This shaft carries the last drive of a robot's wrist from a mitre gear to a strain-wave reducer. All distances run along it from the point where the two mitre gears' axes cross.

The gear has a 12 mm bore, a keyway for a 4 × 4 × 14 key centred at 21 mm, and a set screw over the key. Two 12 × 24 × 6 ball bearings sit at 30 to 36 and 122 to 128 mm, with a 12 mm lip seal at 37 to 42 mm. The reducer's input has a 9 mm bore with a flat 3.53 mm from the centre, which starts at 142 mm. The input reaches from 141 to 163 mm and is held from its far end by a washer and an M4 screw.

Peak torque is 2.2 N m, top speed 4,200 rpm, in grease at the gear and at the reducer. One per robot, 400 robots a year.

The shaft is slim, so strength is checked at its thin end. With the flat, a circle of about 8 mm remains: 16 × 2,200 / (π × 8³) = 22 MPa in torsion. The key bears on about 10 × 1.5 mm at 2.2 N m / 6 mm = 370 N, 25 MPa. Hardened and tempered 42CrMo4 has ample reserve for reversing loads and needs no heat treatment after turning.

It is turned against the tailstock, 150.5 mm long. The seats for gear and bearings are 11.98 mm, so everything slides on from one end up to a 15.5 mm collar. Retaining compound sets the bearings' inner rings and the gear; with 0.02 mm of play and nothing else, the rings would creep on the turning shaft. The seal's lip has to cross the key seat, whose edges would cut it, so the seat is deburred and filled flush with a plastic strip until the shaft is home. The collar fills the 13 mm between far bearing and reducer and locates both. The end is 8.96 mm across and stops 0.5 mm short of the reducer's input, so that the washer clamps the input and not the shaft.

Key seat and flat are milled. The lip slides at 2.6 m/s on unhardened steel; its wear is to be tested.

The part in CadQuery (millimetres):

```python
"""Drive shaft."""

import cadquery as cq

PITCH = {4: 0.7}
PLAY = 0.04
SLIP = 0.02

J6_THICK, J6_TAIL, J6_BORE = 8, 15, 9
SMALL_BEARING = (12, 24, 6)
WRIST_STEPS = (109, 122, 148, 182, 191)
CARTRIDGE_FLANGE = (56, 6)
FLAT = 1
KEY, KEY_DEPTHS, KEY_AT = (4, 14), (2.5, 1.8), 21  # DIN 6885 A 4 x 4 x 14, its ways in shaft and mitre gear, and its middle

SHAFT_D, SHAFT_COLLAR, SHAFT_TIP = SMALL_BEARING[0] - SLIP, 15.5, 12
KEY_FLOOR = SMALL_BEARING[0] / 2 - KEY_DEPTHS[0]
J6_FACE = WRIST_STEPS[2] + J6_THICK
DRIVE_COLLAR, DRIVE_STEP, DRIVE_END = WRIST_STEPS[1] + CARTRIDGE_FLANGE[1], J6_FACE - J6_TAIL, J6_FACE + 6.5

shaft = (
    cq.Workplane("XY", origin=(0, 0, SHAFT_TIP))
    .circle(SHAFT_D / 2)
    .extrude(DRIVE_COLLAR - SHAFT_TIP)
    .faces("<Z").edges().chamfer(0.6)
    .faces(">Z").workplane()
    .circle(SHAFT_COLLAR / 2)
    .extrude(DRIVE_STEP - DRIVE_COLLAR)
    .faces(">Z").edges().chamfer(0.4)
    .faces(">Z").workplane()
    .circle((J6_BORE - PLAY) / 2)
    .extrude(DRIVE_END - DRIVE_STEP)
    .faces(">Z").edges().chamfer(0.6)
)

# Key seat
key_seat = (
    cq.Workplane("YZ", origin=(KEY_FLOOR, 0, KEY_AT))
    .slot2D(KEY[1], KEY[0], 90)
    .extrude(KEY_DEPTHS[0])
)

# Reducer flat
reducer_flat = (
    cq.Workplane("XY", origin=(J6_BORE / 2 - FLAT, 0, DRIVE_STEP + 0.5))
    .box(2, 12, DRIVE_END - DRIVE_STEP + 0.5, centered=(False, True, False))
)

# End screw: the M4 thread, then the tap drill
result = (
    shaft.cut(key_seat)
    .cut(reducer_flat)
    .faces(">Z").workplane(origin=(0, 0, DRIVE_END))
    .hole(4, 8)
    .faces(">Z").workplane(origin=(0, 0, DRIVE_END))
    .hole(3.3, 8 + 2 * PITCH[4])
)
```
